- Drives an underwater thruster: 64 N at 3,800 rpm, with up to 0.8 N m. Seen from astern, it turns anticlockwise to push water astern. It also runs in reverse.
- Datum: the rotor's flat aft face, 31.9 mm across. An iron ring, 35 mm outside, lies from 0.5 to 19.6 mm forward of it, its aft edge chamfered 0.5 mm, and a 10 mm boss stands 3.9 mm aft.
- The face has two M3 threads 11 mm to each side of the axis, 4 mm deep, and four 3.5 mm vents on an 8.5 mm radius, at 45° to the threads. The vents must stay open.
- Runs in a duct of 79 mm bore, between fixed hubs 41.2 mm across that end 22.1 mm forward and 3.4 mm aft of the datum. The aft one is hollow, 36.8 mm inside, with room for the boss and the screws' heads.
- Sand and weed in sea water; 960 a year.

The propeller is a cup that slides over the rotor and carries three blades. It is moulded in polycarbonate, tough enough for grit and driftwood.

The tips reach 38.5 mm and leave 1 mm to the duct. A pitch of 80 mm gives 5.1 m/s at 3,800 rpm, somewhat faster than the jet that 64 N needs in this duct. At the hub a blade spans about 57° of its 120°, so blades do not overlap and the mould can open straight, parting along the pitch helix.

Each blade carries 21 N about 12 mm from its root. With a section 24 × 2.7 mm, counted at half a rectangle's modulus, that is 17 MPa of about 60. A sharp corner at the hub can double that stress or worse, and polycarbonate cracks from such notches. So the roots flare into the hub with a radius of 1 mm, which leaves a factor of about 1.4, or 24 MPa. As drawn, the flare still meets blade and hub in edges of 20 to 25°; the mould must be stoned there to a radius of 1 mm as well, which takes about 0.02 mm off the steel. The flare fades out 1.5 to 3.3 mm short of the blade's edges, where the blade carries up to four fifths of the stress; doubled, that is about 27 MPa. Blades thin to 1.5 mm at the tip and 0.8 mm at the trailing edge.

The hub matches the fixed ones, with gaps of 2 and 1.2 mm. Its end wall is 2.2 mm thick, and the corner inside is rounded against cracking.

CAD program (CadQuery, mm):

```python
"""Left propeller. z points astern, and the rotor's aft face lies at z = 26.1."""

from math import atan2, cos, hypot, pi, radians, sin, sqrt
import cadquery as cq

SIDES = (1, -1)
CLEAR = {2: 2.4, 2.5: 2.9, 3: 3.4, 4: 4.5, 5: 5.5, 6: 6.6, 10: 10.2, 24: 24.2}  # clearance holes
SHELL = 2.2
CORNER_R = SHELL / 2
SHUT_OFF = 3  # the draft of notches and steps at which a mould's steel shuts on steel
HUB_R = 20.6
HUB_Z = -12
ROTOR_VENT_D, ROTOR_VENT_R = 3.5, 8.5  # four holes through rotor and propeller let the air out and flush the bush
ROTOR_TOP = 30
BUSH_T = 1
BEARING_TUBE = (HUB_Z, 21)
END_PLAY = 0.1
RING_D = 35
ROTOR_Z = BEARING_TUBE[1] + BUSH_T + END_PLAY
ROTOR_T = 4
ROTOR_BOSS_D = 10
PROP_SCREW_R = 11
PROP_R, PROP_PITCH, BLADES, BLADE_Z, PROP_FROM, HUB_DRAFT = 38.5, 80, 3, 18, 6, 0.4
BLADE_ROWS = [(15, -10, 8, 3.4), (21, -11.5, 9.5, 2.7), (27, -12, 9.5, 2.2), (33, -10.5, 8.5, 1.8), (39, -6, 6.5, 1.5)]  # x; y of the leading and the trailing edge; thickness
FOIL_BACK, FOIL_TAIL = 0.75, 0.8  # NACA four-digit sections: the share of the thickness that faces the inlet, and the thinnest trailing edge that fills
BLADE_SECTOR = (-42, 33)  # within these angles the mould parts along the pitch helix
ROOT_R, ROOT_SPAN = 1.4, (-29, 25)  # radius of the blades' roots in a plane through the axis, which is 1 square to the blade; and the angles between which they are flared


def polar(r, angle):
    return r * cos(radians(angle)), r * sin(radians(angle))


def section(corners):
    """An outline through corners of radius and height, to be revolved about z."""
    return cq.Workplane("XZ").polyline(corners).close()


PROP_SCREWS = [(s * PROP_SCREW_R, 0) for s in SIDES]
ROTOR_VENTS = [polar(ROTOR_VENT_R, 45 + 90 * k) for k in range(4)]


def helicoid(corners, high):
    """An outline screwed along z at the propeller's pitch, through its place at the blades' middle."""
    turn = 360 * high / PROP_PITCH
    return (
        cq.Workplane("XY", origin=(0, 0, BLADE_Z - high / 2))
        .polyline(corners)
        .close()
        .twistExtrude(high, turn)
        .rotate((0, 0, 0), (0, 0, 1), -turn / 2)
    )


def under_blade():
    """What lies between the hub's rim and a blade's pitch helix."""
    sector = [(0, 0), *[polar(PROP_R + 10, angle) for angle in (BLADE_SECTOR[0], 0, BLADE_SECTOR[1])]]
    above = [(2, 0), (PROP_R + 12, 0), (PROP_R + 12, PROP_R + 12), (-6, PROP_R + 12), (2, 6)]
    return (
        cq.Workplane("XY", origin=(0, 0, PROP_FROM))
        .polyline(sector)
        .close()
        .extrude(ROTOR_Z + ROTOR_T - PROP_FROM, taper=SHUT_OFF)
        .intersect(helicoid(above, 2 * (BLADE_Z - PROP_FROM + 1)))
    )


def skin(row, share, side):
    """y and z of a blade's skin, at that share of the chord; side 1 faces astern."""
    x, leading, trailing, thick = row
    y = leading + share * (trailing - leading)
    full = 10 * (0.2969 * sqrt(share) - 0.126 * share - 0.3516 * share**2 + 0.2843 * share**3 - 0.1036 * share**4)
    lean = hypot(1, PROP_PITCH / (2 * pi * x))
    off = (thick - FOIL_TAIL / 3) * full * (FOIL_BACK if side < 0 else 1 - FOIL_BACK) + FOIL_TAIL / 2 * share
    return y, BLADE_Z + PROP_PITCH * atan2(y, x) / (2 * pi) + side * off * lean


def foil(*row):
    """A blade's section across x, laid on the pitch helix: a round nose, thickest at a third of the chord, and a thin tail."""
    face, back = (
        cq.Edge.makeSpline([cq.Vector(row[0], *skin(row, (k / 6) ** 2, side)) for k in range(7)], parameters=list(range(7)))
        for side in SIDES
    )
    return cq.Wire.assembleEdges([face, cq.Edge.makeLine(face.endPoint(), back.endPoint()), back])


def root(along):
    """A blade's root in a plane through the axis, flared into the hub on both sides. along: -1 and 1 lie near the blade's edges, where the flare has sunk into blade and hub."""
    fade, angle = along**6, (ROOT_SPAN[0] + ROOT_SPAN[1] + along * (ROOT_SPAN[1] - ROOT_SPAN[0])) / 2
    r, sunk = ROOT_R - 1.2 * fade, 0.1 + 0.2 * fade  # the flare's ends lie so far under the skins of blade and hub
    x, y = polar(HUB_R + 1, angle)
    inner, outer = BLADE_ROWS[:2]
    row = [a + (b - a) * (x - inner[0]) / (outer[0] - inner[0]) for a, b in zip(inner, outer)]
    aft, fore = (skin(row, (y - row[1]) / (row[2] - row[1]), side)[1] - side * sunk for side in SIDES)
    draft = lambda z: HUB_DRAFT * (z - PROP_FROM) / (ROTOR_Z + ROTOR_T + SHELL - PROP_FROM)
    hub_aft, hub_fore = HUB_R - draft(aft + r) - sunk, HUB_R - 2 * HUB_DRAFT + draft(fore - r) - sunk
    bow = (sqrt(0.5) - 1) * r  # a quarter of a circle, hollow
    return (
        cq.Workplane("XZ")
        .moveTo(HUB_R - SHELL, aft + r)
        .lineTo(hub_aft, aft + r)
        .sagittaArc((hub_aft + r, aft), bow)
        .lineTo(hub_fore + r, fore)
        .sagittaArc((hub_fore, fore - r), bow)
        .lineTo(HUB_R - SHELL, fore - r)
        .close()
        .rotate((0, 0, 0), (0, 0, 1), angle)
        .val()
    )


def blade():
    foils = cq.Solid.makeLoft([foil(*row) for row in BLADE_ROWS])
    roots = cq.Solid.makeLoft([root(k / 5) for k in range(-5, 6)])
    return (
        cq.Workplane(obj=foils)
        .union(cq.Workplane(obj=roots))
        .intersect(cq.Workplane("XY").circle(PROP_R).extrude(ROTOR_TOP))
    )


def make_right_propeller():
    top = ROTOR_Z + ROTOR_T
    # the hub's draft runs the other way under a blade
    relief = under_blade().cut(
        section([(0, PROP_FROM - 1), (HUB_R - 2 * HUB_DRAFT, PROP_FROM - 1), (HUB_R - HUB_DRAFT, top + 1), (0, top + 1)]).revolve()
    )
    one_blade = blade()
    propeller = (
        section([(0, PROP_FROM), (HUB_R, PROP_FROM), (HUB_R - HUB_DRAFT, top + SHELL), (0, top + SHELL)])
        .revolve()
        .faces(">Z")
        .edges()
        .fillet(1)
    )
    angles = [360 / BLADES * k for k in range(BLADES)]
    for angle in angles:
        propeller = propeller.cut(relief.rotate((0, 0, 0), (0, 0, 1), angle))
    for angle in angles:
        propeller = propeller.union(one_blade.rotate((0, 0, 0), (0, 0, 1), angle))
    recess = (
        section([(0, PROP_FROM), (RING_D / 2 + 0.3, PROP_FROM), (RING_D / 2 + 0.08, top), (0, top)])
        .revolve()
        .faces(">Z")
        .edges()
        .fillet(CORNER_R)
    )
    return (
        propeller.cut(recess)
        .faces(">Z")
        .workplane(origin=(0, 0, 0))
        .hole(ROTOR_BOSS_D + 0.1)
        .pushPoints(PROP_SCREWS)
        .hole(CLEAR[3])
        .pushPoints(ROTOR_VENTS)
        .hole(ROTOR_VENT_D)
    )


result = make_right_propeller().mirror("XZ")
```
